- Fills the gap between a circuit board and the pouch cell hung beneath it, so that the cell can't rattle yet has room to swell.
- Datum: board underside at the car's middle, y to the rear.
- The gap is 2.2 mm, from the board down to a stiff cover sheet of 25 × 31.8 mm that lies on the cell. With the cell removed, the sheet has to stay on the board.
- Solder tails stand 1.4 mm down from the board in two rows at x = ±11.4, from y = -10.9 to 6.9.
- The cell's body spans x = ±12.5, y = -16 to 12. Behind it, up to y = 16, lies its protection circuit, which should not be pressed.
- Dry rooms, 0 to 45 °C while charging.
- 3,000 a year.

Double-sided foam tape does both jobs: it springs, and it keeps the sheet on the board when the cell is out. It is die-cut, 3 mm thick, and the 2.2 mm gap squeezes it by 27 %, enough to hold the cell at rest.

The tails limit the width. At 18 mm, the pad's edges stay about 2.2 mm inside them, so the foam lies flat on the board. The cell's body limits the length: 26 mm, centred at y = -2, ends 1 mm inside the body at both ends and leaves the protection circuit alone.

As the cell swells, the foam gives. After 0.8 mm the sheet reaches the tails, and from there the sheet has to protect the cell. By then the cell is due for replacement. The corners have a 1 mm radius.

The part in build123d (millimetres):

```python
"""Cell pad, drawn before it is squeezed. Its origin is the middle of its lower face, which lies on the sheet at y = -2, 2.2 mm under the board."""

from build123d import *

CELL_PAD = (18, 26, 3)
PAD_R = 1


def pad(width, length, thick):
    with BuildPart() as tape:
        with BuildSketch():
            RectangleRounded(width, length, PAD_R)
        extrude(amount=thick)
    return tape.part


result = pad(*CELL_PAD)
```
